In a magnetic bearing, inductive coils read where the shaft is. This is the iron they sit on; 1,000 a year.
- Datum: shaft axis and the core's middle plane.
- It reads a spinning steel ring, 34 mm across and 8 mm long, along two axes, at 0° and 90°. Working gap 0.4 mm. The ring may shift 0.2 mm lengthways without changing the reading.
- Four coils, at 0°, 90°, 180° and 270°, slide on from the bore. Each has an opening of 6.4 × 4.4 mm (the 4.4 lengthways) and fills radius 20 to 29.
- It is held in an aluminium column, bore 71.91 mm, which is heated for assembly.
- Leads pass lengthways at 45°, 135°, 225° and 315°, in ways 5 mm wide reaching in to radius 32.5.
- The coils carry a high-frequency current.

High-frequency flux would be choked by eddy currents in solid iron, so the core is a bonded stack of 0.2 mm electrical steel, 20 sheets for 4 mm. Laser cutting needs no die, which suits 1,000 a year.

Four straight poles, 6 mm wide, point at the shaft. They have no shoes, so the finished coils slide on from the bore with 0.2 mm all round for insulation. The pole faces lie at radius 17.4, which gives the 0.4 mm gap. Being 4 mm long against an 8 mm target, they still face steel when the shaft moves 0.2 mm lengthways.

The yoke begins at radius 30.5, outside the coils. The lead notches lie midway between poles and leave 2 mm of yoke behind them. Outside, the stack is 71.96 mm across, 0.05 over the column's bore, for a shrink fit. Laser cutting scatters by about ±0.05 mm, which could use up all of that, so the sheets are cut 0.2 mm larger across the outside, and the bonded stack is ground to 71.96 on a mandrel held in the pole faces.

The part in FreeCAD (millimetres):

```python
"""Sensor core."""

import FreeCAD as App
import Part
from FreeCAD import Vector

SHRINK = 0.045
CORE_R = 36
YOKE_R = 30.5
COLUMN_BORE = CORE_R - SHRINK
TARGET_R, MAGNET_GAP, WIRE_WAY_D, NOTCH_DEPTH = 17, 0.4, 5, 4
WIRE_WAYS = (34.5, 4, 45)  # a circle of holes: radius, count, start
SENSOR = (4, 4, 0, 6, COLUMN_BORE + 0.025)  # length, poles, start, pole_w, outside_r

Z = Vector(0, 0, 1)


def around(shape, ring):
    radius, count, start = ring
    moved = shape.translated(Vector(radius, 0, 0))
    return [moved.rotated(Vector(), Z, start + 360 / count * i) for i in range(count)]


length, poles, start, pole_w, outside_r = SENSOR
base = Vector(0, 0, -length / 2)

# the seams of the outside and the target bore lie at 45 degrees, clear of the finished faces
outside = Part.makeCylinder(outside_r, length, base).rotated(Vector(), Z, 45)
target_bore = Part.makeCylinder(TARGET_R + MAGNET_GAP, length, base).rotated(Vector(), Z, 45)
yoke = outside.cut(Part.makeCylinder(YOKE_R, length, base))

pole = Part.makeBox(YOKE_R + 1, pole_w, length, Vector(-(YOKE_R + 1) / 2, -pole_w / 2, -length / 2))
stack = yoke.multiFuse(around(pole, (YOKE_R / 2, poles, start)))
stack = stack.cut(target_bore)

# notches for the leads
notch = Part.makeBox(
    NOTCH_DEPTH, WIRE_WAY_D, length + 2, Vector(-NOTCH_DEPTH / 2, -WIRE_WAY_D / 2, -length / 2 - 1)
)
for n in around(notch, WIRE_WAYS):
    stack = stack.cut(n)

result = stack.removeSplitter()
Part.show(result)
```
